Camera and lamps of a patrol drone hang from its front leg and look forward, 30 degrees downward. The part between leg and camera is to be designed.

Datum: x forward from the aircraft's axis, height from the ground.
- Leg: upright plate, 2 mm thick, in the plane of x and height. Its front edge is at x = 77. M2 holes at (68, 70) and (66, 58).
- Viewing axis: through (119, 48.5), sloping 30 degrees down. The camera's flat back, 32 x 32 mm, is square to it and lies 10 mm behind that point.
- Four 2.2 mm self-tapping screws on a 25 mm square come through the camera and stand 4.5 mm out of its back.
- Load: about 150 g near x = 127, in landings of 3 g.
- Above, a screw end comes down to height 80.5 at x = 84.
- The unit should slide on from the front. 100 a year.

The two mating planes stand at an angle to each other, which flat sheet can't join in one piece. Printing in PA12 powder makes it whole, with no tooling.

At the camera's back is a 32 x 32 mm pad, 5 mm thick, so the screws get 4.5 mm of thread in 1.7 mm pilots. Two windows lighten it. A 7 mm web runs from the pad to the leg and ends in a fork that straddles the plate. The fork's slot is 2.4 mm wide, which leaves 2.3 mm of nylon on each side, and its mouth flares so that it finds the leg as it slides on.

At 3 g the load is 4.4 N about 60 mm from the leg's screws. Over their 12 mm spacing that is some 22 N on each, which is light for M2. The web is 20.5 mm deep at the leg and has a slot of 16 x 7 mm through it.

The model, in build123d:

```python
"""Lamp hanger. A fork on the front leg and a pad behind the camera, in the aircraft's frame."""

import math
from build123d import *

THICK = 2
M2_HOLE = 2.4
TAPPING_PILOT = 1.7
LEG_OUT = 77
NOTCH_PITCH = 8
LEG_HOLE_R, LEG_HOLE_Z, LEG_HOLES = 66, 18, 6
BRACKET_HOLES = [(61, 70), (68, 70)]
BRACKET_Z = 70
LAMP_AT = (119, 0, 48.5)
LAMP_TILT = 30
LAMPS = Location(Plane(LAMP_AT, (0, 1, 0), (math.cos(math.radians(LAMP_TILT)), 0, -math.sin(math.radians(LAMP_TILT)))))
CAMERA = (32, 32, 10)
CAMERA_HOLE = 12.5
HANGER_PAD, HANGER_W, HANGER_PLAY, HANGER_LEAD_IN = 5, 7, 0.4, 1
HANGER_SCREWS = [BRACKET_HOLES[1], (LEG_HOLE_R, LEG_HOLE_Z + NOTCH_PITCH * (LEG_HOLES - 1))]


def square(half_x, half_y=None):
    """The four corners of a centred pattern."""
    return [(sx * half_x, sy * (half_y or half_x)) for sx, sy in ((1, 1), (-1, 1), (-1, -1), (1, -1))]


def nearest(sketch, *points):
    return [sketch.vertices().sort_by_distance((*p, 0))[0] for p in points]


def outline(corners):
    """A polygon through (x, y), or (x, y, radius) where the corner is rounded."""
    area = sum(a[0] * b[1] - b[0] * a[1] for a, b in zip(corners, corners[1:] + corners[:1]))
    with BuildSketch() as shape:
        Polygon(*[c[:2] for c in (corners if area > 0 else corners[::-1])], align=None)
        for x, y, radius in (c for c in corners if len(c) == 3):
            fillet(nearest(shape, (x, y)), radius)
    return shape.sketch


back = -CAMERA[2] - HANGER_PAD
upper, lower = [(LAMPS * Pos(0, y, back + 1)).position for y in (9, -8)]
top, bottom, rear = BRACKET_Z + 4, HANGER_SCREWS[1][1] - 4.5, LEG_HOLE_R - 5
with BuildPart() as hanger:
    with BuildSketch(Plane(LAMPS).offset(back)):
        RectangleRounded(CAMERA[0], CAMERA[1], 3)
        with Locations(*square(CAMERA_HOLE)):
            Circle(TAPPING_PILOT / 2, mode=Mode.SUBTRACT)
        with Locations((9.5, 0), (-9.5, 0)):
            RectangleRounded(9, 18, 2, mode=Mode.SUBTRACT)
    extrude(amount=HANGER_PAD)
    with BuildSketch(Plane.XZ):
        add(outline([(rear, bottom, 3), (LEG_OUT + 8, bottom, 6), (lower.X, lower.Z), (upper.X, upper.Z), (LEG_OUT + 4, top, 6), (rear, top, 3)]))
        with Locations(*HANGER_SCREWS):
            Circle(M2_HOLE / 2, mode=Mode.SUBTRACT)
        with Locations((LEG_OUT + 13, 61)):
            SlotOverall(16, 7, rotation=-12, mode=Mode.SUBTRACT)
    extrude(amount=HANGER_W / 2, both=True)
    with BuildSketch():  # the fork, with a flared mouth
        half = (THICK + HANGER_PLAY) / 2
        side = [(rear, half + HANGER_LEAD_IN), (rear + 2 * HANGER_LEAD_IN, half), (LEG_OUT + HANGER_PLAY, half)]
        add(outline(side + [(x, -y) for x, y in side[::-1]]))
    extrude(amount=top, mode=Mode.SUBTRACT)

result = hanger.part
```
